Background: a measuring machine's granite bed is hidden by sheet covers. Design the one at the rear. Datum: the bed's rear face, at deck height, middle of the width; x outward.

- The cabinet is 1,413 mm wide. Separate caps close this cover's ends. Each cap is screwed to a stay from the table frame, at x = -13, 33 mm down.
- The cover is earthed through an M4 weld stud inside its web, at y = 290, 235 mm down.
- The bed's rear face begins 153 mm down, and its underside lies 280 mm down. Spacers with M4 threads hang from it to 295 mm down, at x = -18 for y ±570 and x = -34 for y ±190.
- The side covers end at x = -44.5, their tops at deck height.
- Between them a sloping lid, 1,110 mm wide, comes out to the rear. Its underside is 71 mm down at its rear edge.
- The cover may stand out to x = 25.
- People lean on it; 100 N must do no harm.
- Wiped clean-room surface, edges rounded.
- 60 a year.

One sheet can do it all: 1.5 mm DC01, laser-cut, bent along its length and powder-coated once the caps and the earth stud are welded on, with the stud's thread masked.

From below, a 60 mm hem lies under the spacers and takes four screws, which nobody sees. The web rises 15 mm behind the granite and turns over at deck height with an 8 mm inside radius. The top is 60 mm wide, so it ends 1 mm from the side covers, and finishes in a 12 mm lip.

The lid needs a way out. A window 1,112 mm wide is cut from the top down to 71.5 mm. That leaves 1 mm at each side and half a millimetre under the lid, and a 150 mm shoulder at each end.

The price is a long edge between the shoulders, and it needs a lip of its own. Pushed much harder than 100 N it still gives, until the web further down meets the granite 15 mm behind it. The screw holes are 5.5 mm for M4, to take up the bends' tolerance.

A plain edge can't be trusted with 100 N. Even on a rigid hem, that force at its middle springs it 13 mm and bends the sheet to 136 N/mm², and DC01 may yield from 140; a hem on four screws gives more. So the window leaves metal for a 25 mm lip, folded inward under the lid. With 30 mm of web, as a beam between the shoulders, the lip takes 100 N at 110 N/mm² and gives 3 mm. It also rounds the edge. It stops 3 mm short of each shoulder, where a notch 5 mm deep lets it fold without tearing the web.

The model, in build123d:

```python
"""Rear cover. Here x = 0 is the web's outer face, 16.5 mm behind the granite; z = 0 is deck height."""

import math
from collections import defaultdict, namedtuple
from functools import cache
from build123d import *

SIDES = (-1, 1)
DOWN = (0, 0, -1)
SHEET = 1.5
EDGE_R = 8
LIP = 12
SEAM = 1
LEAD_IN = 0.5
PITCH = {2.5: 0.45, 3: 0.5, 4: 0.7, 5: 0.8, 6: 1, 8: 1.25, 12: 1.75, 20: 2.5}
CLEARANCE = {2.5: 2.9, 3: 3.4, 4: 4.5, 5: 5.5, 6: 6.6, 8: 9}
COUNTERBORE = {2.5: 5, 3: 6, 4: 8, 5: 10, 6: 11, 8: 14}
DRILL_POINT = 140
DECK, FRONT, CABINET_W, END_COVER_W = 800, 560, 1413, 60
BED_L = 1350
BED_W = 1200
BED_T = 130
BED_TOP = 650
SPACER = 15
BED_Z = BED_TOP - BED_T
CABINET_L = BED_L + 2 * (SPACER + SHEET)
BED_X, APRON_Z = FRONT - CABINET_L / 2, BED_Z - SPACER - SHEET
GLASS_W = 1106
GLASS_GAP = 2
OPENING_W = GLASS_W + 2 * GLASS_GAP
REAR_DECK_Z = (729, 775)
REAR_DECK_Y = OPENING_W / 2


def facing(at, z, x=None):
    """A place whose z axis points along z."""
    return Location(Plane(origin=at, z_dir=z, x_dir=x))


def row(count, pitch):
    return [(k - (count - 1) / 2) * pitch for k in range(count)]


def grid(a, b):
    return [(i * a / 2, j * b / 2) for i in SIDES for j in SIDES]


def size(span):
    return span[1] - span[0]


STAND = Pos(BED_X, 0, 0)
HALF_TURNS = (Rot(0, 0, 0), Rot(0, 0, 180))
END_COVERS = [STAND * turn * Pos(CABINET_L / 2, 0, DECK) for turn in HALF_TURNS]
Fastening = namedtuple("Fastening", "d length grip faces copies")
STANDARDS = {"Cap screw": "ISO4762 M", "Button screw": "ISO7380 M", "Set screw": "ISO4026 M", "Dowel": "ISO2338 "}
CAP, BUTTON_HEAD, SET, DOWEL = STANDARDS
FITTED = defaultdict(list)


def fastener_name(kind, d, length):
    return f"{kind} {'' if kind == DOWEL else 'M'}{d}x{length}" if kind in STANDARDS else kind


def fastening(kind, d, length, grip, frames, way, points):
    """A pattern of like screws. Each point lies on the tapped face; the head bears grip further along way."""
    faces = [frame * facing((*p, 0)[:3], way) for frame in (frames if isinstance(frames, list) else [frames]) for p in points]
    seats = FITTED[fastener_name(kind, d, length)]
    copies = [f"{fastener_name(kind, d, length)}-{len(seats) + k + 1}" for k in range(len(faces))]
    seats += [face * Pos(0, 0, grip - length * (kind == DOWEL)) for face in faces]
    return Fastening(d, length, grip, faces, copies)


HEM_SPOTS = [(i * (BED_L / 2 - x), y, BED_Z) for i in SIDES for x, y in zip((18, 34, 34, 18), row(4, 380))] + [(x, y, BED_Z) for x, y in grid(680, BED_W - 36)]
HEM_SCREWS = fastening(BUTTON_HEAD, 4, 8, SHEET, STAND * Pos(0, 0, -SPACER), DOWN, HEM_SPOTS)
CUT = Mode.SUBTRACT
HANGING = (Align.CENTER, Align.CENTER, Align.MAX)
Bore = namedtuple("Bore", "kind mouth d depth through")


def ends(span):
    """From and to; a plain number is a width about the middle."""
    return sorted(span) if isinstance(span, tuple) else (-span / 2, span / 2)


def rod(d, z, mode=Mode.ADD):
    with Locations((0, 0, ends(z)[1])):
        Cylinder(d / 2, size(ends(z)), align=HANGING, mode=mode)


def outline(*points):
    """A closed sketch through (x, y), or (x, y, radius) at a round corner."""
    turn = sum(a[0] * b[1] - a[1] * b[0] for a, b in zip(points, points[1:] + points[:1]))
    with BuildSketch() as sketch:
        Polygon(*[p[:2] for p in points[::1 if turn > 0 else -1]], align=None)
        for x, y, r in (p for p in points if len(p) > 2):
            fillet(sketch.vertices().sort_by_distance((x, y, 0))[0], r)
    return sketch.sketch


def oblong(x, y, r):
    (x0, x1), (y0, y1) = ends(x), ends(y)
    return outline((x0, y0, r), (x1, y0, r), (x1, y1, r), (x0, y1, r))


def folded(t, *points):
    """The section of a bent sheet that lies left of the line through the points; a third number is an inside radius other than t."""
    line = [Vector(*p[:2]) for p in points]
    lefts = [Vector(0, 0, 1).cross(b - a).normalized() for a, b in zip(line, line[1:])]
    this, other = [tuple(line[0])[:2]], [tuple(line[0] + lefts[0] * t)[:2]]
    for point, at, a, b in zip(points[1:], line[1:], lefts, lefts[1:]):
        r, outside = (*point, t)[2], a.cross(b).Z > 0
        mitre = at + (a + b) * (t / (1 + a.dot(b)))
        this.append((at.X, at.Y, r + t * outside))
        other.append((mitre.X, mitre.Y, r + t * (not outside)))
    return outline(*this, tuple(line[-1])[:2], tuple(line[-1] + lefts[-1] * t)[:2], *other[::-1])


def prism(sketch, axis, span, mode=Mode.ADD):
    """Extrudes a sketch in (y, z), (x, z) or (x, y) along the third axis."""
    low, high = ends(span)
    plane = {"x": Plane.YZ.offset(low), "y": Plane.XZ.offset(-high), "z": Plane.XY.offset(low)}[axis]
    extrude(plane * sketch, high - low, dir=plane.z_dir, mode=mode)


def metal_under(part, face):
    """The stretches of metal along a hole's axis, as depths under its face."""
    axis = Axis(face.position, -Plane(face).z_dir)
    depths = sorted({round((p - axis.position).dot(axis.direction), 3) for p, _ in part.find_intersection_points(axis)})
    return list(zip(depths[::2], depths[1::2]))


def pilot(hole):
    """Diameter and full depth of the drill that goes ahead of a tap or reamer."""
    return (round(hole.d - PITCH[hole.d], 2), hole.depth + 2 * PITCH[hole.d]) if hole.kind == "tap" else (hole.d - 0.2, hole.depth)


def point_of(d):
    return d / 2 / math.tan(math.radians(DRILL_POINT / 2))


def holes(builder, places, clear=(), tapped=(), reamed=(), more=(), play=0):
    """Drills a piece for its fastenings: clearance holes, counterbored where the head lies in the metal, threads and dowel holes. The piece keeps their list."""
    part, found = builder.part, {}
    box = part.bounding_box()
    for kind, sets in (("clear", clear), ("tap", tapped), ("ream", reamed)):
        for f, face in ((f, at.inverse() * face) for at in (places if isinstance(places, list) else [places]) for f in sets for face in f.faces):
            if any(v < a - f.length or v > b + f.length for v, a, b in zip(face.position, box.min, box.max)):
                continue
            low, high = {"clear": (-f.grip, 0), "tap": (0, 0.5), "ream": (-f.grip, f.length - f.grip)}[kind]
            metal = [s for s in metal_under(part, face) if s[0] < high - 0.01 and s[1] > low + 0.01]
            if not metal:
                continue
            top, bottom, made = metal[0][0], metal[-1][1], []
            if kind == "clear":
                if top < low - 0.01:
                    made.append(Bore("sink", face * Pos(0, 0, -top), COUNTERBORE[f.d], low - top, False))
                made.append(Bore("clear", face * Pos(0, 0, -top), CLEARANCE[f.d] + play, bottom - top, True))
            elif kind == "tap":
                depth = math.ceil(f.length - f.grip + 1.5 * PITCH[f.d])
                through = depth + 2 * PITCH[f.d] + point_of(f.d) + 1 > bottom
                made.append(Bore("tap", face, f.d, bottom if through else depth, through))
            elif bottom > 0.01:
                made.append(Bore("ream", face, f.d, high, False))
            elif top > low - 0.01:
                made.append(Bore("ream", face * Pos(0, 0, -top), f.d, -top, True))
            else:
                made.append(Bore("ream", face * Rot(180, 0, 0), f.d, f.grip + 2, False))
            found[kind, tuple(round(v, 1) for v in face.position)] = made
    listed, alike = [*more, *(hole for made in found.values() for hole in made)], defaultdict(list)
    for hole in listed:
        alike[hole._replace(mouth=None)].append(hole.mouth)
    for hole, mouths in alike.items():
        with Locations(*mouths):
            rod(hole.d, (-hole.depth - 0.5 * hole.through, 0), CUT)
            if hole.kind in ("tap", "ream") and not hole.through:
                d, depth = pilot(hole)
                rod(d, (-depth, 0), CUT)
                with Locations((0, 0, -depth)):
                    Cone(0, d / 2, point_of(d), align=HANGING, mode=CUT)
            if hole.kind in ("seat", "ream"):
                Cone(hole.d / 2, hole.d / 2 + LEAD_IN, LEAD_IN, align=HANGING, mode=CUT)
    builder.part.holes = listed


def apron(top, bottom, length):
    low = APRON_Z - DECK
    prism(folded(SHEET, (-bottom, low), (0, low), (0, 0, EDGE_R), (-top, 0), (-top, -LIP)), "y", length)


@cache
def make_rear_cover():
    with BuildPart() as p:
        apron(END_COVER_W, END_COVER_W, CABINET_W)
        sill, relief, sill_lip = REAR_DECK_Z[0] - DECK - SEAM / 2, 5, 25
        prism(oblong(2 * (REAR_DECK_Y + SEAM), (sill - relief, LIP), 2), "x", (-END_COVER_W, 0), CUT)
        prism(folded(SHEET, (0, sill - LIP), (0, sill), (-sill_lip, sill)), "y", 2 * (REAR_DECK_Y - 2 * SEAM))  # stiffens the long edge under the lid, where people lean
        holes(p, END_COVERS[1], clear=[HEM_SCREWS], play=1)
    return p.part


result = make_rear_cover()
```
